At the top of a prosthetic foot, this male adapter takes the clamp of the wearer's leg tube. Heights in mm from the flat crown of the aluminium dome that it stands in.
- Receiver: four set screws bear on four flanks leaning 15°, 16.2 across at height 10.5. Its rim slides on the dome, 28 radius, and must tilt 7° each way.
- Seat in the dome: bore 21.4 to depth 9, then 21.0 to depth 15. It has to carry the moment of a step, up to 190 N m, without working loose.
- A 3 mm dowel, 7.5 off the axis, stands 9 up from the seat's floor and sets the flanks' direction.
- Central bolt: 8.5 shank; head 12.5 across with a 2.4 rim and a 45° cone beneath, which runs into the shank with a 1 mm radius. It must not stand above the top. Tension 18 kN.
- Outdoors and wet; 1,500 a year.

Set screws dig into the flanks, so hardness comes first: stainless 420, turned, its flanks milled, then hardened. The lands of the shank are ground last.

The shank is pressed in with 0.03 mm of interference on two lands, 21.43 and 21.03 mm. Because the lower is smaller, the shank drops in freely and both lands start to grip about 5 mm before home. By then the dowel is more than 3 mm into its hole, so the flanks are already clocked. Two grips some distance apart take the moment.

The flanks run into the base with a 3 mm radius, and the base slopes at 22° to carry the dome's curve on, so the receiver can tilt over it.

The bolt head sits 0.1 mm below the top. Its recess thins the wall to 1.1 mm at the lowest point, and the head stands 0.1 mm behind that wall, too far to back it against the set screws. Between its thick corners the wall is about 8 mm long and 1.4 mm thick, and at 1500 MPa, about all that the hardened steel bears, it has bent only 1500 × 8² / (12 × 200,000 × 1.4) = 0.03 mm. Before the part is made, the recess must come down from 12.7 to between 12.51 and 12.52 mm across, finished together with its cone after hardening, and the rim of the bolt's head must be ground to between 12.49 and 12.50. The head then stands at most (12.52 - 12.49) / 2 = 0.015 mm behind the wall, half of what the wall can bend. The edge between the head's rim and its cone must be rounded to 0.5 mm, to clear the radius of up to 0.4 that the tool leaves in the recess's corner.

The edge where the bolt's hole meets the conical seat is rounded to 1.2 mm. Left sharp, it would cut 0.04 mm into the radius under the bolt's head, and hold the head 0.08 mm off its seat.

The model has none of the changes to the recess and the bolt's head yet: its recess is still 12.7 mm across, and it doesn't show the bolt.

The model, in FreeCAD:

```python
"""Pyramid. Its origin is on the axis, level with the rim of its base."""

import math
import FreeCAD as App
import Part
from FreeCAD import Vector

BUILD_HEIGHT = 172
SEAM_HEIGHT = 107
TOP_Z = BUILD_HEIGHT - SEAM_HEIGHT
LEAD = 0.3  # lead-in chamfer
POINT = math.tan(math.radians(20))  # depth of a 140 degree drill point over its radius
CROWN_R = 10.7
CROWN_Z = 54.5
PYRAMID_AF, FLANK_LEAN, NECK_R, PYRAMID_D, PYRAMID_NECK_D, PYRAMID_ROUND = 16.2, 15, 3, 19.4, 17.6, 2.2
BASE_SLOPE, BASE_ROUND, FLANK_FOOT = 22, 1.2, 0.6  # the base carries the dome's curve on, so a receiver rocks its 7 degrees over the rim
SHANK_L, SHANK_GRIP, SHANK_LAND, SHANK_STEP, SHANK_LEAD = 15, 0.03, 6, 0.2, 0.8
DOWEL_D, DOWEL_L, DOWEL_SEAT, DOWEL_Y, DOWEL_PLAY = 3, 12, 3, 7.5, 0.1  # clocks the flanks; it is 3 mm into its hole before the press starts
BOLT_SHANK_D = 8.5
BOLT_HEAD_D = 12.5
BOLT_HEAD_RIM = 2.4
BOLT_SINK = 0.1
BOLT_PLAY = 0.2
BOLT_SEAT_ROUND = 1.2  # between hole and conical seat; clears the 1 mm radius under the bolt's head


def sin(degrees):
    return math.sin(math.radians(degrees))


def tan(degrees):
    return math.tan(math.radians(degrees))


def outline(corners):
    """A flat face in the XZ plane through corners (x, z) or (x, z, radius)."""
    points, turns = [Vector(c[0], 0, c[1]) for c in corners], []
    for k, (p, c) in enumerate(zip(points, corners)):
        r = c[2] if len(c) > 2 else 0
        if r:
            a, b = ((q - p).normalize() for q in (points[k - 1], points[(k + 1) % len(points)]))
            half = math.degrees(a.getAngle(b)) / 2
            turns.append((p + a * (r / tan(half)), p + (a + b).normalize() * (r / sin(half) - r), p + b * (r / tan(half))))
        else:
            turns.append((p,))
    edges = []
    for turn, following in zip(turns, turns[1:] + turns[:1]):
        if len(turn) > 1:
            edges.append(Part.Arc(*turn).toShape())
        edges.append(Part.LineSegment(turn[-1], following[0]).toShape())
    return Part.Face(Part.Wire(edges))


def turned(profile):
    """A solid of revolution about z through corners (radius, z)."""
    return Part.makeSolid(outline(profile).revolve(Vector(0, 0, 0), Vector(0, 0, 1), 360).Shells[0])


def drilled(*steps, lead=0.0, point=True):
    """The tool that leaves a stepped hole, (diameter, depth) each, from z = 0 down; it starts 3 above the face."""
    profile = [(0, 3), (steps[0][0] / 2 + lead, 3)] + ([(steps[0][0] / 2 + lead, 0), (steps[0][0] / 2, -lead)] if lead else [])
    for (d, depth), (following, _) in zip(steps, [*steps[1:], (0, 0)]):
        profile += [(d / 2, -depth), (following / 2, -depth - point * POINT * (d - following) / 2)]
    return turned(profile)


def facing(at, way):
    """The place of something at a point, with its z along way."""
    return App.Placement(at, App.Rotation(Vector(0, 0, 1), way))


DOWN = Vector(0, 0, -1)
PYRAMID_H, SHANK_R = TOP_Z - CROWN_Z, CROWN_R + SHANK_GRIP / 2
BASE_T = (SHANK_R - PYRAMID_NECK_D / 2) * tan(BASE_SLOPE)
NECK_Z = FLANK_FOOT + NECK_R  # the centre of the round that each flank runs into
PYRAMID_BLANK = [(PYRAMID_D / 2, PYRAMID_H, PYRAMID_ROUND), (PYRAMID_D / 2, PYRAMID_H - 4), (PYRAMID_NECK_D / 2, NECK_Z - 1), (PYRAMID_NECK_D / 2, BASE_T, BASE_ROUND),
                 (SHANK_R, 0)]
SHANK = [(SHANK_R, SHANK_LEAD - SHANK_LAND), (SHANK_R - SHANK_STEP, -SHANK_LAND), (SHANK_R - SHANK_STEP, SHANK_LEAD - SHANK_L), (SHANK_R - 2 * SHANK_STEP, -SHANK_L)]
BOLT_HOLE_D, BOLT_SEAT_D, DOWEL_HOLE_L = BOLT_SHANK_D + BOLT_PLAY, BOLT_HEAD_D + BOLT_PLAY, DOWEL_L - DOWEL_SEAT + 1
BOLT_CONE_Z = PYRAMID_H - BOLT_SINK - BOLT_HEAD_RIM - BOLT_HEAD_D / 2  # the tip of the head's cone

pyramid = turned([(0, PYRAMID_H), *PYRAMID_BLANK, *SHANK, (0, -SHANK_L)])

scoop = outline([(PYRAMID_AF / 2 + tan(FLANK_LEAN), PYRAMID_H + 1), (PYRAMID_AF / 2 - (PYRAMID_H - FLANK_FOOT) * tan(FLANK_LEAN), FLANK_FOOT, NECK_R),
                 (2 * CROWN_R, FLANK_FOOT), (2 * CROWN_R, PYRAMID_H + 1)])
scoop = scoop.translated(Vector(0, -2 * CROWN_R, 0)).extrude(Vector(0, 4 * CROWN_R, 0))
scoop = Part.makeSolid(scoop.Shells[0])
for k in range(4):
    pyramid = pyramid.cut(scoop.rotated(Vector(0, 0, 0), Vector(0, 0, 1), 90 * k))

pyramid = pyramid.cut(turned([(0, TOP_Z), (BOLT_SEAT_D / 2, TOP_Z), (BOLT_SEAT_D / 2, BOLT_CONE_Z + BOLT_SEAT_D / 2), (BOLT_HOLE_D / 2, BOLT_CONE_Z + BOLT_HOLE_D / 2, BOLT_SEAT_ROUND), (BOLT_HOLE_D / 2, -TOP_Z), (0, -TOP_Z)]))

dowel_hole = drilled((DOWEL_D + DOWEL_PLAY, DOWEL_HOLE_L), lead=LEAD)
pyramid = pyramid.cut(dowel_hole.transformed(facing(Vector(0, DOWEL_Y, -SHANK_L), DOWN).toMatrix()))

result = pyramid.removeSplitter()
Part.show(result)
```
